- Joins a small gear motor to the feed screw of a roughness tester, and must give way when their axes are slightly tilted to each other.
- Datum: rear face of the screw's rear bearing; x runs toward the motor.
- Feed screw: 2.995 mm, ends at x = 5.2, with a flat 1 mm from its axis from x = 1.2.
- Motor shaft: 2 mm, begins at x = 8.0, with a flat 0.75 mm from its axis up to x = 14.5. The motor's face is at x = 16.5.
- Bearing: only its inner ring turns, 4.7 mm across. The screw may shift 0.2 mm toward it.
- Frame: this part is fitted from the motor's side through a 7.6 mm hole, before the motor. A window above is open from x = 1.5 to 14.5.
- Torque 15 mNm, both ways, at 120 rpm, without backlash.
- 10,000 pieces a year, in a closed housing.

Torque must pass without backlash while the axes may tilt. One piece of aluminium with slits does this without loose parts.

Two pairs of 0.5 mm slits, at right angles, leave a 0.7 mm ring between two hubs. Each pair leaves two bridges 1.2 mm wide, so the ring works like a gimbal. The slits lie in the gap between the shaft ends, where neither shaft can block them. Each bridge carries 15 / 5 = 3 N on 1.2 x 2 mm, about 1.3 MPa in shear.

The outside is 7 mm, to pass the 7.6 mm hole. The length is 12 mm, starting 0.2 mm behind the bearing. A nose of 4.2 mm faces the bearing, so that only the turning ring can be touched.

The bores are 3.02 and 2.02 mm. Both are reamed in one chucking, which keeps them in line. An M2 set screw in each hub bears on the shaft's flat. Both screws are on one side, under the frame's window.

7075 is strong enough to hold these short threads.

The model, in FreeCAD:

```python
"""Coupling. Two pairs of slits at right angles leave a ring between the hubs that flexes like a gimbal.

z runs toward the motor from the nose's face, which lies 0.2 mm behind the bearing (x = 0.2 in the brief); -x here points up, to the frame's window.
"""

import FreeCAD as App
import Part
from FreeCAD import Vector

BEARING_BORE = 3
COUPLING_D, COUPLING_L, COUPLING_STEP, COUPLING_NOSE, HUB_PLAY = 7, 12, 8, (4.2, 0.6), 0.02
COUPLING_SCREWS = [(2.7, 1), (9.7, 0.75)]  # place along it, height of the shaft's flat
SLIT_Z, SLIT_W, SLIT_BRIDGE, SET_SCREW_D = (5.5, 6.7), 0.5, 1.2, 2
MOTOR_SHAFT_D = 2

r, (nose_d, nose_l) = COUPLING_D / 2, COUPLING_NOSE
wide, narrow = (BEARING_BORE + HUB_PLAY) / 2, (MOTOR_SHAFT_D + HUB_PLAY) / 2

nose = Part.makeCylinder(nose_d / 2, nose_l)
body = Part.makeCylinder(r, COUPLING_L - nose_l, Vector(0, 0, nose_l))
bore = Part.makeCylinder(wide, COUPLING_STEP)
shaft_bore = Part.makeCylinder(narrow, COUPLING_L)
coupling = body.fuse(nose).cut(bore).cut(shaft_bore)

for low in (SLIT_BRIDGE / 2, -SLIT_BRIDGE / 2 - r):
    coupling = coupling.cut(Part.makeBox(2 * r, r, SLIT_W, Vector(-r, low, SLIT_Z[0] - SLIT_W / 2)))
    coupling = coupling.cut(Part.makeBox(r, 2 * r, SLIT_W, Vector(low, -r, SLIT_Z[1] - SLIT_W / 2)))

for z, _ in COUPLING_SCREWS:
    coupling = coupling.cut(Part.makeCylinder(SET_SCREW_D / 2, r + 1, Vector(0, 0, z), Vector(-1, 0, 0)))

result = coupling.removeSplitter()
Part.show(result)
```
